Please design the left skin of our cabinet's front bay. The cabinet is welded, so expect its threads to be a millimetre or so out. Measure back from the frame's front face and up from the floor.

- Cover the side from the front to 677 back, and from 25 to 1,904 high, then turn round the front corner. There a load port's edge stands 47.5 in from the frame's side up to 1,435. Above that an upper panel overlaps you, with M5 screws 70 in at 1,465 and 1,766.
- M5 threads: 20 back at 95, 700, 1,835; 660 back at 95, 700, 1,270, 1,835.
- Guard screws, M8: 15 back at 890, 1,180, 1,400, 1,690.
- A service door, 588 x 1,272, covers 50 to 638 back and 110 to 1,382 high and must lap its opening by 20. Its hinge screws, M5, are 660 back at 153, 189, 1,303 and 1,339.
- A door sensor, thread M22, sits 100 back at 160 high.

Cleanroom; 40 a year.

One sheet of 1.5 mm 304, laser-cut, bent once and polished, gives a wipeable skin without paint.

The frame's errors set the holes. M5 screws get 8 mm holes and M8 screws 11 mm, so the panel floats 1.5 each way and needs no drilling on site.

The front return has two widths. Below 1,437 it ends 46 in from the frame's side, 1.5 short of the port. Above, it runs 85 in, under the upper panel and past that panel's screws at 70.

The door's lap leaves an opening of 548 x 1,232, with 15 mm corners. The sensor falls inside that rectangle, near its lower front corner. I leave a triangle of sheet there, 100 along each edge, with a 22.5 hole for the sensor, so it needs no bracket.

The model, in build123d:

```python
"""Front side panel left. x starts at the cabinet's middle, so the frame's left side lies at -535; y runs back from the frame's front face, z up from the floor."""

from build123d import *

def grid(us, vs):
    return [(u, v) for u in us for v in vs]


def both(u, about=0):
    return (about - u, about + u)


CLEAR = {2.5: 2.9, 3: 3.4, 4: 4.5, 5: 5.5, 6: 6.6, 8: 9, 10: 11, 12: 13, 16: 17}
PANEL_HOLE = 22.5
HALF_W = 535
TUBE = 40
SKIN, SKIN_R = 1.5, 1.5
SKIN_HOLE = 8  # under flanged screws, so that a skin floats 1.5 each way on the welded frame
FRONT_DEPTH, PARTITION_T, REAR_DEPTH = 680, 2, 1270
REAR_Y = FRONT_DEPTH + PARTITION_T
BACK_Y = REAR_Y + REAR_DEPTH
POST_X = HALF_W - TUBE / 2
PANEL_Z = (25, 1904)
PANEL_SCREW_Z = (95, 700, 1270, 1835)
SEAM, RETURN_X, UPPER_RETURN_X = 3, 489, 450
UPPER_Z = (1437, 1904)
UPPER_SCREWS = grid(both(465), (1465, 1766))
SERVICE_DOOR = (588, 1272)
SERVICE_HATCH = (860, 552)
SERVICE_LAP = 20
HINGE_POST = 22
HINGE_INSET = 61
HINGE_SCREWS = both(18)
INTERLOCK_INSET = 50
SERVICE_DOORS = {
    "robot door": (Plane((-HALF_W - SKIN, FRONT_DEPTH - TUBE / 2 - HINGE_POST, 746), (0, -1, 0), (-1, 0, 0)), SERVICE_DOOR),
    "measuring hatch": (Plane((-HALF_W - SKIN, REAR_Y + TUBE / 2 + HINGE_POST, 1106), (0, 1, 0), (-1, 0, 0)), SERVICE_HATCH),
    "electrics hatch": (Plane((HINGE_POST - POST_X, BACK_Y + SKIN, 446), (1, 0, 0), (0, 1, 0)), SERVICE_HATCH),
}
GUARD_POST = (60, 30)
GUARD_Z = (820, 1760)
GUARD_MID = sum(GUARD_Z) / 2
GUARD_BOLT_Z = (*both(400, GUARD_MID), *both(110, GUARD_MID))
CUT = Mode.SUBTRACT
AXES = {"x": Vector(1, 0, 0), "y": Vector(0, 1, 0), "z": Vector(0, 0, 1)}


def across(axis, at):
    return {"x": Plane.YZ.offset(at), "y": Plane.XZ.offset(-at), "z": Plane.XY.offset(at)}[axis]


def outline(corners):
    """A face from corners (u, v) or (u, v, radius)."""
    with BuildSketch() as sketch:
        Polygon(*[c[:2] for c in corners], align=None)
        for c in corners:
            if len(c) > 2 and c[2]:
                fillet(sketch.vertices().sort_by_distance((*c[:2], 0))[0], c[2])
    return sketch.sketch


def raise_from(axis, span, sketch, mode=Mode.ADD):
    extrude(across(axis, min(span)) * sketch, amount=abs(span[1] - span[0]), dir=AXES[axis], mode=mode)


def pad(axis, span, corners, mode=Mode.ADD):
    raise_from(axis, span, outline(corners), mode)


def block(xs, ys, zs, r=0, axis="z", mode=Mode.ADD):
    span, us, vs = {"x": (xs, ys, zs), "y": (ys, xs, zs), "z": (zs, xs, ys)}[axis]
    pad(axis, span, [(us[0], vs[0], r), (us[1], vs[0], r), (us[1], vs[1], r), (us[0], vs[1], r)], mode)


def rods(axis, points, d, span, mode=Mode.ADD):
    with BuildSketch() as sketch:
        with Locations(*points):
            Circle(d / 2)
    raise_from(axis, span, sketch.sketch, mode)


def holes(axis, points, d, span):
    rods(axis, points, d, span, CUT)


def folded(axis, span, line, t, r):
    """Sheet of thickness t to the left of a line with square corners, bent at inside radius r."""
    points = [Vector(*p) for p in line]
    runs = [(b - a).normalized() for a, b in zip(points, points[1:])]
    lefts = [Vector(-run.Y, run.X) * t for run in runs]
    near, far = [line[0]], [tuple(points[0] + lefts[0])[:2]]
    for k in range(1, len(runs)):
        turns_left = runs[k - 1].cross(runs[k]).Z > 0
        near.append((*line[k], r + t if turns_left else r))
        far.append((*tuple(points[k] + lefts[k - 1] + lefts[k])[:2], r if turns_left else r + t))
    pad(axis, span, [*near, line[-1], tuple(points[-1] + lefts[-1])[:2], *reversed(far)])


HALF_TUBE = TUBE / 2
FRONT_EDGE_Z = [z for z in PANEL_SCREW_Z if not GUARD_Z[0] < z < GUARD_Z[1]]


def mirrored(shape):
    with BuildPart() as part:
        add(mirror(shape, Plane.YZ, mode=Mode.PRIVATE))
    return part.part


def hinge_places(size):
    return both(size[1] / 2 - HINGE_INSET)


def hinge_screws(size, x):
    return grid((x,), [y + s for y in hinge_places(size) for s in HINGE_SCREWS])


def interlock_place(size):
    return (size[0] - INTERLOCK_INSET, INTERLOCK_INSET - size[1] / 2)


def service_opening(door):
    """In a skin: the opening, with one corner left for the interlock switch, and the holes for the hinges."""
    plane, size = SERVICE_DOORS[door]
    x, y, corner = size[0] - SERVICE_LAP, size[1] / 2 - SERVICE_LAP, 2 * INTERLOCK_INSET
    with BuildSketch() as sketch:
        add(outline([(SERVICE_LAP, -y, 15), (x - corner, -y, 15), (x, corner - y, 15), (x, y, 15), (SERVICE_LAP, y, 15)]))
        with Locations(interlock_place(size)):
            Circle(PANEL_HOLE / 2)
        with Locations(*hinge_screws(size, -HINGE_POST)):
            Circle(SKIN_HOLE / 2)
    extrude(plane * sketch.sketch, amount=SKIN, dir=-plane.z_dir, mode=CUT)


SIDE_SKIN = (HALF_W, HALF_W + SKIN)
FRONT_SIDE_SCREWS = grid((HALF_TUBE,), FRONT_EDGE_Z) + grid((FRONT_DEPTH - HALF_TUBE,), PANEL_SCREW_Z)


def make_front_side_panel_right():
    with BuildPart() as part:
        folded("z", PANEL_Z, [(UPPER_RETURN_X, -SKIN), (SIDE_SKIN[1], -SKIN), (SIDE_SKIN[1], FRONT_DEPTH - SEAM)], SKIN, SKIN_R)
        block((0, RETURN_X), (-SKIN, 0), (0, UPPER_Z[0]), mode=CUT)
        holes("x", FRONT_SIDE_SCREWS, SKIN_HOLE, SIDE_SKIN)
        holes("x", grid((GUARD_POST[1] / 2,), GUARD_BOLT_Z), CLEAR[10], SIDE_SKIN)
        holes("y", [p for p in UPPER_SCREWS if p[0] > 0], SKIN_HOLE, (-SKIN, 0))
    return part.part


with BuildPart() as part:
    add(mirrored(make_front_side_panel_right()))
    service_opening("robot door")

result = part.part
```
